- One half of a robot wrist that holds two servos; this is the side where the pitch servo's horn comes out.
- Datum: pitch axis x = y = 0, tool toward +x, seam z = 0; this half lies at +z.
- Pitch servo: case 34 x 20 x 23, face at z 17, x -24.5 to 9.5; 2 mm screws at (7.5, ±8). Horn 16 across. Peak 0.66 N m.
- Fork: cheek face at z 21; its root allows a 33 mm swing behind the axis.
- Tool servo: case x 12.7 to 37.2, y -8.5 to 14.5, z ±6, with no screw holes. Peak 0.44 N m.
- Tool bearing 26 across, x 44 to 51, on the x axis; it carries the payload.
- Tool flange: skirt from x 47.7, 34 across inside.
- The other half's screws: 2 mm, at (-18, ±13.6), (40.7, ±13.5).
- 3,000 a year.

The tool servo has no screw holes, so the wrist is split through its middle and the two halves clamp it. Two notched ribs in the nose grip its case near both ends, with 0.09 mm of squeeze across its 12 mm, and two ribs along the nose stop it lengthways. The tool bearing is held the same way, in half a seat between two shoulders.

The pitch servo is screwed from outside through a 1.3 mm floor beside its horn. Two screws alone would let it twist, so a notched rib at x -18 holds its tail. Over the 25.5 mm between them, 0.66 N m comes to 26 N.

It is a PC-ABS moulding, parted at the seam, with 2 mm walls and a 3 mm seat for the pitch servo. The nose stops at x 44.8, with a 2 mm wall round the tool bearing. If it ran on to x 47, close to the flange's skirt, it would be solid there from x 42.6: over 4 mm thick and 6 mm deep, which would sink and pull the bearing's seat out of round. The other half's designer is asked to stop its nose at x 44.8 too, and the flange's designer to start the skirt at x 45.5, which makes it 2.2 mm longer; from x 47.7 it would leave 2.9 mm of the collar bare. The outside stops at z 20, 1 mm from the fork, and its tail swings within 31 mm. The nose ends in a 30 mm collar that goes inside the flange's skirt. Four screw bosses stand 1 mm past the seam and locate the other half.

The part in CadQuery (millimetres):

```python
"""Wrist drive half."""

import math
import cadquery as cq

TOOL = 64
WALL, RIB = 2, 1.3
CORNER, ROOT = WALL / 2, WALL / 4  # radii in the corners between walls, and at the roots of ribs and posts
SLOPE, PIN_SLOPE = 0.012, 0.01  # draft of walls (0.7 degrees) and of holes
PILOT = 1.6
CLEAR = 2.3
BOSS = 4.4
SPIGOT = 1
MEDIUM_WIDE = 20
MEDIUM_NEAR_HOLES = [(-7.5, 8), (-7.5, -8)]
SMALL_LONG = 23
SMALL_WIDE = 12
SMALL_HIGH = 24.5
SMALL_NOSE = 8.5
SMALL_HORN = 16
SMALL_HORN_TOP = 4.5
HORN_FLOAT = 0.3
RECESS_R = 16
OUTSIDE = 26
ROLL_WIDTH = 7
GRIP = 0.09
RING_SHOULDER = 1.3
SWING_GAP, CRADLE = 1, 0.5  # the wrist to the fork's cheek; depth of the seat in that cheek that pilots the horn
HUB_COLLAR = 2
HUB_RISE = HORN_FLOAT + SMALL_HORN_TOP
ROLL_SEAT = OUTSIDE - GRIP
FORK_IN = 21
WRIST_HALF, NOSE_R, NOSE_END = FORK_IN - SWING_GAP, 19, 44.8  # the nose's end is a 2 mm wall round the tool bearing
WRIST_R, WRIST_BORE, WRIST_SERVO_FLOOR = 23, SMALL_HORN + 0.8, 1.3
WRIST = [(0, 0, WRIST_R), (-16, 11, 11.5), (-16, -11, 11.5)]
TAIL_SCREWS, NOSE_SCREWS = [(-18, 13.6), (-18, -13.6)], [(40.7, 13.5), (40.7, -13.5)]
WRIST_SCREWS = TAIL_SCREWS + NOSE_SCREWS
TOOL_BEARING_X, NOSE_COLLAR = 44, OUTSIDE + 2 * WALL
TOOL_SERVO_X, NOSE_COLLAR_END = TOOL_BEARING_X - HUB_COLLAR - HUB_RISE, TOOL_BEARING_X + ROLL_WIDTH + 1.4
NOSE_RIBS_X, NOSE_RIB_Y = (TOOL_SERVO_X - 19.5, TOOL_SERVO_X - 4), 6
WRIST_FACE = FORK_IN + CRADLE - SMALL_HORN_TOP
CENTRE = [(0, 0)]


def belt(circles, z):
    """The outline that a belt takes round circles (x, y, r), listed anticlockwise."""
    pairs = list(zip(circles, circles[1:] + circles[:1]))
    turns = [math.atan2(b[1] - a[1], b[0] - a[0]) - math.acos((a[2] - b[2]) / math.dist(a[:2], b[:2])) for a, b in pairs]
    rim = lambda c, t: (c[0] + c[2] * math.cos(t), c[1] + c[2] * math.sin(t))
    outline = cq.Workplane("XY", origin=(0, 0, z)).moveTo(*rim(circles[0], turns[-1]))
    for (a, b), t0, t1 in zip(pairs, turns[-1:] + turns, turns):
        outline = outline.threePointArc(rim(a, t0 + (t1 - t0) % math.tau / 2), rim(a, t1)).lineTo(*rim(b, t1))
    return outline.close().val()


def inset(circles, by):
    return [(x, y, r - by) for x, y, r in circles]


def oblong(x0, x1, y0, y1, r=0.5):
    return [(x0 + r, y0 + r, r), (x1 - r, y0 + r, r), (x1 - r, y1 - r, r), (x0 + r, y1 - r, r)]


def slot(x, y, long, wide, r=0.5):
    return oblong(x - long / 2, x + long / 2, y - wide / 2, y + wide / 2, r)


def stack(*levels):
    """Straight flanks from outline to outline; a level is (height, circles)."""
    return cq.Workplane(obj=cq.Solid.makeLoft([belt(circles, z) for z, circles in levels], True))


def prism(circles, tip, root, slope=SLOPE):
    """A drafted rib, boss or pocket that has this outline at its tip (a pocket's floor) and widens toward its root."""
    return stack((tip, circles), (root, inset(circles, -slope * abs(root - tip))))


def cones(points, z0, d0, z1, d1, on="XY"):
    (z0, d0), (z1, d1) = sorted([(z0, d0), (z1, d1)])
    if d0 == d1:
        cone = cq.Solid.makeCylinder(d0 / 2, z1 - z0)
    else:
        cone = cq.Solid.makeCone(d0 / 2, d1 / 2, z1 - z0)
    return cq.Workplane(on).workplane(offset=z0).pushPoints(points).eachpoint(lambda loc: cone.moved(loc), True)


def bosses(points, d, tip, root):
    return cones(points, tip, d, root, d + 2 * SLOPE * abs(root - tip))


def cored(points, d, mouth, end):
    """Drafted holes of this size at their narrow end."""
    return cones(points, mouth, d + 2 * PIN_SLOPE * abs(end - mouth), end, d)


def pilots(points, mouth, end, d=1.05 * PILOT, lead_in=0.25):
    """Drafted holes in which screws form their thread."""
    holes = cones(points, mouth, d, end, d - 2 * PIN_SLOPE * (end - mouth))
    return holes.union(cones(points, mouth, d + 2 * lead_in, mouth + 1.2 * lead_in, d - 0.4 * lead_in))


def edges_at(body, z):
    """Its level edges at this height."""
    return body.edges().filter(
        lambda edge: all(abs(p.z - z) < 0.01 for p in (edge.startPoint(), edge.Center(), edge.endPoint()))
    )


def wrist_form(by):
    """Half of the wrist's barrel and nose, or of what lies a distance inside them."""
    barrel = stack(
        (-by / 2, inset(WRIST, by)),
        (WRIST_HALF - 2.2 - by / 2, inset(WRIST, by + 0.25)),
        (WRIST_HALF - by, inset(WRIST, 3 + by / 2)),
    )
    nose = cones(CENTRE, 0, 2 * (NOSE_R - by), NOSE_END + 1, 2 * (NOSE_R - by), "YZ")
    end = prism(oblong(-9, NOSE_END - by - 0.15, -30, 30), WRIST_HALF, -by / 2)
    return barrel.union(nose.intersect(end))


def nose_cells():
    """The nine hollows between the nose's ribs, rounded in every corner. The rear three end on the barrel's floor, the others on the nose's bore."""
    floor = WRIST_HALF - WALL
    half = RIB / 2 + SLOPE * floor
    bore = cones(CENTRE, 0, 2 * (NOSE_R - WALL), TOOL, 2 * (NOSE_R - WALL), "YZ")
    xs = (0, *NOSE_RIBS_X, NOSE_END)
    ys = (-WRIST_R, -NOSE_RIB_Y, NOSE_RIB_Y, WRIST_R)
    for x0, x1 in zip(xs, xs[1:]):
        for y0, y1 in zip(ys, ys[1:]):
            cell = prism(oblong(x0 + half, x1 - half, y0 + half, y1 - half, 0.8), floor, -1)
            if x0:
                cell = cell.intersect(bore)
                yield cell.faces("%CYLINDER").edges().filter(lambda edge: edge.Center().z > -0.99).fillet(ROOT)
            else:
                yield cell.faces(">Z").edges().fillet(ROOT)


def wrist_half():
    # the nose ends in a collar for the tool bearing, which the flange's skirt hides
    collar = cones(CENTRE, NOSE_END - 1, NOSE_COLLAR, TOOL, NOSE_COLLAR, "YZ")
    collar = collar.intersect(prism(oblong(0, NOSE_COLLAR_END, -30, 30), NOSE_COLLAR / 2, 0))
    # the arc in the corner between collar and nose has its centroid here
    corner = cq.selectors.NearestToPointSelector((NOSE_END, 0, NOSE_COLLAR / math.pi))
    body = wrist_form(0).union(collar).edges(corner).fillet(CORNER)
    room = wrist_form(WALL).intersect(
        prism(oblong(-40, TOOL_BEARING_X - RIB - 0.1, -30, 30), WRIST_HALF, -WALL)
    )
    room = room.faces(">X").edges(">Z").add(edges_at(room, WRIST_HALF - 2.2 - WALL / 2)).fillet(CORNER)
    return body.cut(room)


def nose_ribs():
    # notched ribs clamp the tool servo near both ends, and stop it both ways
    back = TOOL_SERVO_X - SMALL_HIGH
    ribs = prism(oblong(back - 1.8, TOOL_SERVO_X + 1.5, -30, 30), 0, WRIST_HALF).intersect(wrist_form(1))
    for cell in nose_cells():
        ribs = ribs.cut(cell)
    case = prism(
        oblong(back, TOOL_SERVO_X, GRIP / 2 - SMALL_NOSE, SMALL_LONG - SMALL_NOSE - GRIP / 2, 0.2),
        (SMALL_WIDE - GRIP) / 2,
        -1,
        PIN_SLOPE,
    )
    notch = cq.Workplane("XY", origin=(0, 0, -1)).box(TOOL, 2 * (NOSE_RIB_Y + 2), 3.5, centered=(False, True, False))
    return ribs.cut(case).cut(notch)


def nose_seat(body):
    """Half of the seat in which the wrist's screws clamp the tool bearing, between two shoulders."""
    mouth = OUTSIDE - 2 * RING_SHOULDER
    seat = cones(CENTRE, 0, ROLL_SEAT, TOOL, ROLL_SEAT, "YZ").intersect(
        prism(oblong(TOOL_BEARING_X, TOOL_BEARING_X + ROLL_WIDTH, -30, 30), OUTSIDE / 2, -1, PIN_SLOPE)
    )
    return body.cut(cones(CENTRE, TOOL_BEARING_X - RIB - 0.2, mouth, TOOL, mouth, "YZ")).cut(seat)


def make_wrist_drive_half():
    face, within, (tail, _) = WRIST_FACE, wrist_form(1), TAIL_SCREWS[0]
    part = wrist_half().union(nose_ribs())

    # the pitch servo is screwed on beside its horn, and a notched rib takes its torque
    part = part.union(bosses(CENTRE, 2 * RECESS_R - 4, face, WRIST_HALF - 1))
    part = part.union(prism(slot(tail, 0, RIB, 60, 0.3), face - 8, WRIST_HALF).intersect(within))
    part = part.cut(prism(slot(tail, 0, 4, MEDIUM_WIDE - GRIP), face, face - 9))
    part = part.cut(cored(CENTRE, WRIST_BORE, WRIST_HALF, face))

    # wells for the heads of the two screws beside the pitch servo's horn; they open into its bore
    near_holes = [(-x, -y) for x, y in MEDIUM_NEAR_HOLES]  # this servo is turned half round
    for x, y in near_holes:
        part = part.cut(prism([(x, y, 2), (0.6 * x, 0.6 * y, 2)], face + WRIST_SERVO_FLOOR, WRIST_HALF, PIN_SLOPE))
    part = part.cut(cones(near_holes, face, CLEAR, WRIST_HALF, CLEAR))

    for x, y in NOSE_SCREWS:
        rib = prism(oblong(x, TOOL_BEARING_X, y - RIB / 2, y + RIB / 2, 0.3), 0, WRIST_HALF)
        part = part.union(rib.intersect(within))

    boss_room = within.union(cones(WRIST_SCREWS, -2, 6, 0, 6))
    for point in WRIST_SCREWS:
        part = part.union(bosses([point], BOSS, -SPIGOT, WRIST_HALF).intersect(boss_room))
    part = part.cut(pilots(WRIST_SCREWS, -SPIGOT, 9 - SPIGOT))
    return nose_seat(part)


result = make_wrist_drive_half()
```
